Four guide posts of an AGV's sprung drive unit hang from this plate, which lies in a 293 x 493 mm opening of the welded frame on four spherical washers, with M12 screws at (±115, ±135) from the steering axis. The posts stand at (±100, ±200), each with a 34 mm neck and a flange 70 mm wide and 10 thick, held by four M8 screws on a 52 mm circle; a deck beam crosses above part of two flanges, 23 mm over the washers. Springs round the posts push up with 3.9 kN in all, and a skidding tyre bends each post with about 225 N m. A steering motor on an 80 mm reducer rises through at (0, 150), an encoder below (0, -150) must be reachable, cables pass in the middle, and M12 jack screws pass at (0, ±222); 160 plates a year.

The posts must stay parallel, or the drive unit jams. So this is a separate S235 plate that is bolted in and never welded, and the four posts' seats are sunk, faced and bored in one set-up after laser cutting.

At 290 x 490 mm it has 1.5 mm of play all round in the opening. The 20 mm thickness is for the posts' moment. Between a post and the screw 65 mm away, 225 + 64 N m bend a strip 85 mm wide. Even at the 12 mm left under the flanges, 289 N m / 2,040 mm³ is 142 MPa, of 225.

Laid on top, the flanges would stand 30 mm above the washers and hit the deck beam. Sunk by 8 mm, they end at 22 and clear it by 1.

A window of 120 x 400 mm passes the motor and the cables, and gives access to the encoder. The M8 threads go right through the 12 mm that is left under each flange.

The part in FreeCAD (millimetres):

```python
"""Post plate."""

import math

import FreeCAD as App
import Part
from FreeCAD import Vector

MODULE = 2.5
RING_TEETH = 100
PINION_TEETH = 20
PINION_R = MODULE * (RING_TEETH + PINION_TEETH) / 2
POSTS = [(x, y) for x in (-100, 100) for y in (-200, 200)]
POST_PLATE, POST_PLATE_T, POST_PLATE_R, POST_PLATE_BOLTS = (290, 490), 20, 30, (230, 270)
POST_PCD = 52
POST_HOLE = 34
POST_SEAT = 72
POST_SINK = 8
JACKS = [(0, -222), (0, 222)]
CLEAR = {3: 3.4, 4: 4.5, 5: 5.5, 6: 6.6, 8: 9, 10: 11, 12: 13.5, 16: 17}


def polar(r, angle):
    a = math.radians(angle)
    return r * math.cos(a), r * math.sin(a)


def ring_of(pcd, count, start=0):
    return [polar(pcd / 2, start + k * 360 / count) for k in range(count)]


def corners(size, at=(0, 0)):
    return [(at[0] + i * size[0] / 2, at[1] + j * size[1] / 2) for i in (-1, 1) for j in (-1, 1)]


def rounded_box(x0, x1, y0, y1, height, r):
    """Box on the XY plane with its upright edges rounded."""
    box = Part.makeBox(x1 - x0, y1 - y0, height, Vector(x0, y0, 0))
    upright = [e for e in box.Edges if abs(e.CenterOfMass.z - height / 2) < 1e-6]
    return box.makeFillet(r, upright)


def bore(d, z0, z1, points=((0, 0),)):
    return [Part.makeCylinder(d / 2, z1 - z0, Vector(x, y, z0)) for x, y in points]


def holes(d, points):
    """Holes through the plate. A tapped hole is drawn at its thread's size."""
    return bore(d, 0, POST_PLATE_T, points)


POST_BOLTS = ring_of(POST_PCD, 4, 45)


def make_post_plate():
    """Carries the four guide posts and backs the springs. Its seats are faced and bored in one set-up, and it is bolted in, so that no weld bends it."""
    length, width = POST_PLATE
    plate = rounded_box(-length / 2, length / 2, -width / 2, width / 2, POST_PLATE_T, POST_PLATE_R)
    # steering motor, encoder and cables
    plate = plate.cut(rounded_box(-60, 60, -PINION_R - 50, PINION_R + 50, POST_PLATE_T, 40))
    plate = plate.cut(holes(CLEAR[12], JACKS + corners(POST_PLATE_BOLTS)))
    plate = plate.cut(holes(8, [(x + u, y + v) for x, y in POSTS for u, v in POST_BOLTS]))

    seat_z = POST_PLATE_T - POST_SINK
    plate = plate.cut(bore(POST_SEAT, seat_z, POST_PLATE_T, POSTS))
    plate = plate.cut(bore(POST_HOLE, 0, seat_z, POSTS))
    plate = plate.cut([
        Part.makeCone(POST_HOLE / 2, POST_HOLE / 2 + 1, 1, Vector(x, y, seat_z - 1))
        for x, y in POSTS
    ])
    return plate.removeSplitter()


result = make_post_plate()
Part.show(result)
```
